- Keeps a long vertical steel shaft from touching the aluminium hub that it passes through. Eight per machine, 480 a year.
- Shaft: 20 mm, ground, turning 330° in about 30 s, without lubrication.
- Hub pocket: 26 mm across, 20 mm deep, open at the top. Its floor has a 23 mm hole. A plate, also with a 23 mm hole, later covers the pocket.
- Ball bearings at the shaft's ends, 1.3 m apart, do the guiding. A hub may stand 0.2 mm off their line.
- Up to 8.4 V lies between shaft and hub; no current may pass.
- The air around it is warm and dry.

Since the bearings guide the shaft, this bush must only limit its sway. A close fit would fight them wherever a hub stands 0.2 mm off line. I bore it to 20.5 mm. Pressing it into the pocket squeezes the outside by 0.08 mm and closes the bore by about as much, to 20.42 mm. That leaves 0.21 mm all round. In a hub 0.2 mm off line the shaft then clears by 0.01 mm, less than a turned bore in laminate strays, so some bushes will rub and fight the bearings. The bore must go up to 20.7 mm: pressed in, that leaves 0.31 mm all round, and still a wall of 2.7 mm.

Phenolic laminate insulates and stands dry rubbing at this slow speed. The piece is a plain sleeve, turned from rod. The wall is 2.8 mm, ample for 8.4 V.

The outside is 26.08 mm, a light press in the 26 mm pocket, with a tapered lead of 1 mm at the lower end to start it. At 20 mm long it fills the pocket, so floor and cover plate shut it in even if the press fit relaxes with heat. The bore has a 1 mm chamfer at the top.

The part in build123d (millimetres):

```python
"""Deck bush."""

from build123d import *

EDGE = 0.5  # depth of the outer lead; its length and the bore's chamfer are twice this
SHAFT_D = 20
BUSH_D = 26
BUSH_L = 20
BUSH_PLAY = 0.5
BUSH_PRESS = 0.08


def outline(plane, points):
    """A closed outline; a third number rounds that corner."""
    if sum(a[0] * b[1] - a[1] * b[0] for a, b in zip(points, points[1:] + points[:1])) < 0:
        points = points[::-1]
    with BuildSketch(plane) as sketch:
        Polygon(*[p[:2] for p in points], align=None)
        for p in points:
            if len(p) > 2 and p[2]:
                fillet(sketch.vertices().sort_by_distance((p[0], p[1], 0))[0], p[2])
    return sketch.sketch


def turned(points):
    """Revolves a half section [(r, z), ...] about z."""
    with BuildPart() as piece:
        revolve(outline(Plane.XZ, points), Axis.Z)
    return piece.part


inner, outer = (SHAFT_D + BUSH_PLAY) / 2, (BUSH_D + BUSH_PRESS) / 2

result = turned([(inner, 0), (outer - EDGE, 0), (outer, 2 * EDGE), (outer, BUSH_L), (inner + 2 * EDGE, BUSH_L), (inner, BUSH_L - 2 * EDGE)])
```
